This is the outer cover of a cabinet filter fan: it lets in 850 m³/h of room air, sheds hose spray and holds a filter mat. From the centre and front face of the frame behind it, the flange is 318 mm square and 3 mm thick, around a tray 286.6 mm square, but mostly only 278 mm high within x = ±95. The mat, 285 x 277 x 12 mm, starts 8 mm deep; its sides have notches 4 mm deep and 14 mm wide at y = ±74. Four ledges, 10 mm wide, stand on the tray's sides at x = ±141.7, y = ±74, 23.5 mm deep, their rear faces at 60° to the pull. Two ribs at x = ±105 on the tray's top wall must stop an upside-down cover. The flange's lower edge has drain recesses at x = 0, ±50 and ±125. A screwdriver must lever the cover off. It may stand 5 mm proud of the flange; 20,000 a year, flame class V0.

Spray, air and a quick filter change all meet in this piece, so it is one injection moulding in PC-ABS V0. Eighteen slats rise inward at 45° and shed water outward. Their pitch of 14.9 mm leaves 0.7 mm between neighbours along the pull, so the mould halves shut off between them and no slat needs a slide. Three ribs, 70 mm apart, stiffen the slats from behind.

A collar 14 mm deep presses 3.5 mm into the mat's edge, so that little air passes beside it. Four arms carry barbs that reach 1.2 mm behind the ledges. Their 60° faces hold against a knock, yet slide off when levered. Two side slides free them from the mould.

Guides at x = ±125 above and ±105 below centre the cover. Upside down, the lower pair meets the tray's ribs. A skirt hides the flange, with five slots 14 mm wide for draining and levering.

CAD program (CadQuery, mm):

```python
"""Grille. z runs inward from its own front face, so the frame's front face lies at z = 2.5; y is up."""

import cadquery as cq
from math import radians, tan

DRAFT = 1
LEAN = tan(radians(DRAFT))
FACE, PLATE, SKIRT_D, SKIRT_T = 323, 2.5, 5.5, 2
WINDOW_W, WINDOW_H, WINDOW_R = 280, 274, 8
SLATS, SLAT_PITCH, SLAT_EDGE, SLAT_D = 18, 14.9, 2.2, 12  # the slats rise at 45 degrees
DRAIN_W = 16
COLLAR_T, COLLAR_D, SLAT_RIB_PITCH = 1.6, 14, 70
CATCH_Y, CATCH_W, CATCH_AT, BARB_X, LEDGE_X = 74, 10, 26, 142.9, 141.7
CATCH_ANGLE = 60  # to the pull, so that the grille holds a knock and yet levers off
GUIDE_X, KEY_X, GUIDE_D = 125, 105, 21  # the upper and the lower pair of guides
WEEPS, WEEP_W, WEEP_T = (-125, -50, 0, 50, 125), 14, 2  # one for each drain recess in the flange's lower edge
TRAY = 291
TRAY_WALL = 2.2
TRAY_D = 31.5
FLANGE = 318


def rounded(width, height, radius):
    """A rectangle with rounded corners."""
    return cq.Sketch().rect(width, height).vertices().fillet(radius)


def slat_foot(k):
    """Height of the upper front edge of slat k; 0 is the sill."""
    return -WINDOW_H / 2 + k * SLAT_PITCH


def window(angle):
    """The grille's opening, narrowing toward the mat by angle."""
    if angle > 0:
        start, depth, grow = 0, COLLAR_D, 0
    else:  # full size at the back of the slats
        start, depth, grow = COLLAR_D, -COLLAR_D, (COLLAR_D - SLAT_D) * tan(radians(-angle))
    return (
        cq.Workplane("XY", origin=(0, 0, start))
        .placeSketch(rounded(WINDOW_W + 2 * grow, WINDOW_H + 2 * grow, WINDOW_R + grow))
        .extrude(depth, taper=abs(angle))
    )


def drains():
    """The sill stops short of both sides, so that water runs out."""
    end = WINDOW_W / 2 - DRAIN_W
    return (
        cq.Workplane("XZ", origin=(0, slat_foot(1) - SLAT_EDGE, 0))
        .polyline([(end, 0), (FACE / 2, 0), (FACE / 2, COLLAR_D), (end - COLLAR_D * LEAN, COLLAR_D)])
        .close()
        .extrude(SLAT_PITCH)
        .mirror("YZ", union=True)
    )


def louvre_front():
    """The room over each slat, drafted toward the face."""
    room = cq.Workplane("YZ", origin=(-FACE / 2, 0, 0))
    for y in map(slat_foot, range(SLATS + 1)):
        room = room.polyline([(y, 0), (y + SLAT_PITCH - SLAT_EDGE, 0), (y + SLAT_D, SLAT_D)]).close()
    return room.extrude(FACE).intersect(window(DRAFT)).cut(drains())


def louvre_back():
    """The room under each slat, drafted toward the mat, less three stiffening ribs."""
    teeth = [p for y in map(slat_foot, range(SLATS + 1)) for p in ((y - SLAT_EDGE, 0), (y - SLAT_EDGE + SLAT_D, SLAT_D), (y + SLAT_D, SLAT_D))]
    ribs = (
        cq.Workplane("XY")
        .rarray(SLAT_RIB_PITCH, 1, 3, 1)
        .rect(1.6, FACE)
        .extrude(COLLAR_D, taper=DRAFT)
    )
    return (
        cq.Workplane("YZ", origin=(-FACE / 2, 0, 0))
        .polyline(teeth + [(teeth[-1][0], COLLAR_D), (teeth[0][0], COLLAR_D)])
        .close()
        .extrude(FACE)
        .union(drains())
        .intersect(window(-DRAFT))
        .cut(ribs)
    )


def weeps():
    """Slots between grille and flange, from the tray's bottom out through the skirt. They drain the mat, and take a screwdriver to lever the grille off."""
    front, inner = PLATE - 0.5, TRAY_WALL + 1 - TRAY / 2
    weep = (
        cq.Workplane("YZ", origin=(-WEEP_W / 2, 0, 0))
        .polyline([(inner, front), (inner, front + WEEP_T), (-FLANGE / 2, front + WEEP_T), (-FLANGE / 2, SKIRT_D), (-FACE / 2 - 1, SKIRT_D), (-FACE / 2 - 1, front)])
        .close()
        .extrude(WEEP_W)
    )
    slots = weep.translate((WEEPS[0], 0, 0))
    for x in WEEPS[1:]:
        slots = slots.union(weep.translate((x, 0, 0)))
    return slots


def catch_z(x):
    """Depth at x of the slope on which barb and ledge meet."""
    return CATCH_AT + (x - LEDGE_X) / tan(radians(CATCH_ANGLE))


inner, fit = WINDOW_W / 2, TRAY / 2 - TRAY_WALL - 0.2
pad = [(inner + 1, PLATE), (fit, PLATE), (fit - 0.1, SKIRT_D), (inner + 1.8, SKIRT_D + 1)]
barb = [(inner + COLLAR_T, catch_z(inner + COLLAR_T)), (BARB_X, catch_z(BARB_X)), (inner + 1.3, CATCH_AT + 4.5)]
collar = WINDOW_H / 2 + COLLAR_T
fin = [(collar - 1, PLATE), (fit, PLATE), (fit - 0.15, COLLAR_D), (collar + 1.3, GUIDE_D), (collar + 0.1, GUIDE_D), (collar, COLLAR_D), (collar - 1, COLLAR_D - 1)]

grille = (
    cq.Workplane("XY", origin=(0, 0, SKIRT_D))
    .placeSketch(rounded(FACE, FACE, 3))
    .extrude(-SKIRT_D, taper=DRAFT)
    .faces("<Z")
    .edges()
    .fillet(2)
)
recess = (
    cq.Workplane("XY", origin=(0, 0, SKIRT_D))
    .placeSketch(rounded(FACE - 2 * SKIRT_T + 1, FACE - 2 * SKIRT_T + 1, 1.5))
    .extrude(PLATE - SKIRT_D, taper=10)
)
rim = (
    cq.Workplane("XY", origin=(0, 0, PLATE))
    .placeSketch(rounded(WINDOW_W + 2 * COLLAR_T, WINDOW_H + 2 * COLLAR_T, WINDOW_R + COLLAR_T))
    .extrude(COLLAR_D - PLATE, taper=DRAFT)
)
grille = grille.cut(recess).cut(weeps()).union(rim).faces(">Z").edges().chamfer(0.6)

# it enters the tray ahead of the collar, and lifts the grille to the middle
guide = (
    cq.Workplane("YZ", origin=(-COLLAR_T, 0, 0))
    .polyline(fin)
    .close()
    .extrude(2 * COLLAR_T)
    .intersect(cq.Workplane("XY", origin=(0, 0, PLATE)).rect(COLLAR_T, FACE).extrude(GUIDE_D, taper=0.6))
)
for turn, x in ((0, GUIDE_X), (180, KEY_X)):
    for side in (-x, x):
        grille = grille.union(guide.translate((side, 0, 0)).rotate((0, 0, 0), (0, 0, 1), turn))

# a centring pad, an arm and its barb
catch = (
    cq.Workplane("XZ", origin=(0, CATCH_W, 0))
    .polyline(pad + barb + [(inner + 0.3, CATCH_AT + 4.5), (inner + 0.1, COLLAR_D - 1)])
    .close()
    .extrude(2 * CATCH_W)
    .intersect(cq.Workplane("XY", origin=(0, 0, PLATE)).rect(FACE, CATCH_W).extrude(TRAY_D, taper=DRAFT))
)
for turn in (0, 180):
    for y in (-CATCH_Y, CATCH_Y):
        grille = grille.union(catch.translate((0, y, 0)).rotate((0, 0, 0), (0, 0, 1), turn))

result = grille.cut(louvre_front()).cut(louvre_back())
```
